- Needed: 200 a year, to keep heat in under the floor of a water bath.
- Datum: the middle of the tank's underside, which is 286 mm long and 244 mm wide.
- The end walls run on down past the floor as legs at both ends.
- The base plate lies 23.5 mm below the floor. Air should still pass between.
- Drain: a block 16 mm square and 17 mm high is welded under the floor, 95 mm left of the middle and 108 mm toward the back. A hose stub with a 12 mm collar leaves its rear face, centred 9 mm below the floor.
- Wall insulation hangs down past the floor along the front and back edges.
- Bath at up to 95 °C, air at about 20 °C. The panel is fitted from below, after welding, and held to the floor by RTV silicone.

The floor is the largest single face of the tank. Bare, it would lose about 50 W at 95 °C, taking 10 W/m²K at the surface. A 10 mm panel of needled glass wool felt brings that to about 14 W and leaves 13.5 mm of air above the base.

It is a plain die-cut shape of 280 × 240 mm. That leaves 3 mm to each end wall and 2 mm to the wall insulation, so it goes up without being forced, before or after the wall panels.

The drain block needs a 24 mm notch, 4 mm clear of its sides. The notch is open to the rear edge, because the stub's collar lies partly at the height of the felt: a closed hole could not pass over it.

The part in CadQuery (millimetres):

```python
"""Floor insulation. Its lower face is z = 0; the tank's underside, the datum, lies on its upper face at z = 10."""

import cadquery as cq

TANK_L, TANK_W = 286, 242  # inside
STUB_X = -95
BOSS_Y = 108
BOSS = (16, 17)
WOOL_T = 10

BOSS_ROOM = BOSS[0] / 2 + 4


def notch(middle, half, edge, floor):
    """Four corners of a notch in an edge that runs toward +x; with a negative half, toward -x."""
    return [(middle - half, edge), (middle - half, floor), (middle + half, floor), (middle + half, edge)]


x, y = TANK_L / 2 - 3, TANK_W / 2 - 1

result = (
    cq.Workplane("XY")
    .polyline([(-x, -y), (x, -y), (x, y), *notch(STUB_X, -BOSS_ROOM, y, BOSS_Y - BOSS_ROOM), (-x, y)])
    .close()
    .extrude(WOOL_T)
)
```
